On the 400 V terminals of an outdoor transformer, a nut draws a porcelain cap down and so squeezes the bushing's seals.

- Stem: copper, thread M30 x 2, carrying 909 A at 50 Hz.
- Datum z = 0: the top of a soft copper washer, 52 across with a 30.5 bore, that lies on the porcelain cap.
- A cable terminal is fitted later, with its underside at z = 46. Leave at least 20 under it.
- Clamping force about 10 kN, from a torque of 55 N m. The porcelain must be pressed evenly.
- Rain, sun and town air.
- 1500 a year.

A steel ring round 909 A of alternating current would heat, so the nut is brass. C360 turns freely, and tin keeps it from tarnishing beside the copper.

Porcelain cracks under an uneven load. The nut is therefore round and 52 across, as wide as its washer: 10 kN on about 1390 mm² is 7 MPa. Bearing face and thread are cut in one chucking, so the face is square to the stem.

A height of 17 gives eight turns of thread and leaves 29 under the terminal.

A round nut needs another grip. Two 4 mm holes on a 40 circle, 6 deep, take a pin spanner from above before the terminal goes on. At 55 N m each pin presses with 1375 N on 24 mm², 57 MPa, which brass bears. The upper outer edge has a 1.5 chamfer.

The model, in OpenSCAD:

```openscad
// LV nut. A round nut, M30 x 2, set to 55 N m with thread locker.

$fn = 96;

CHAMFER = 1.5;
LV_STEM = 30;
STEM_NUT_D = 52;
STEM_NUT_H = 17;
// for a pin spanner
PIN_D = 4;
PIN_DISTANCE = 40;
PIN_DEPTH = 6;
SIDES = [-1, 1];
eps = 0.01;


// Two holes for a pin spanner, down from the height z.
module pin_holes(z, d, distance, depth) {
    for (s = SIDES)
        translate([0, s * distance / 2, z - depth])
            cylinder(d = d, h = depth + eps);
}


module tapped_boss(outside, thread, height) {
    rotate_extrude()
        polygon([
            [thread / 2, 0],
            [outside / 2, 0],
            [outside / 2, height - CHAMFER],
            [outside / 2 - CHAMFER, height],
            [thread / 2, height]
        ]);
}


difference() {
    tapped_boss(STEM_NUT_D, LV_STEM, STEM_NUT_H);
    pin_holes(STEM_NUT_H, PIN_D, PIN_DISTANCE, PIN_DEPTH);
}
```
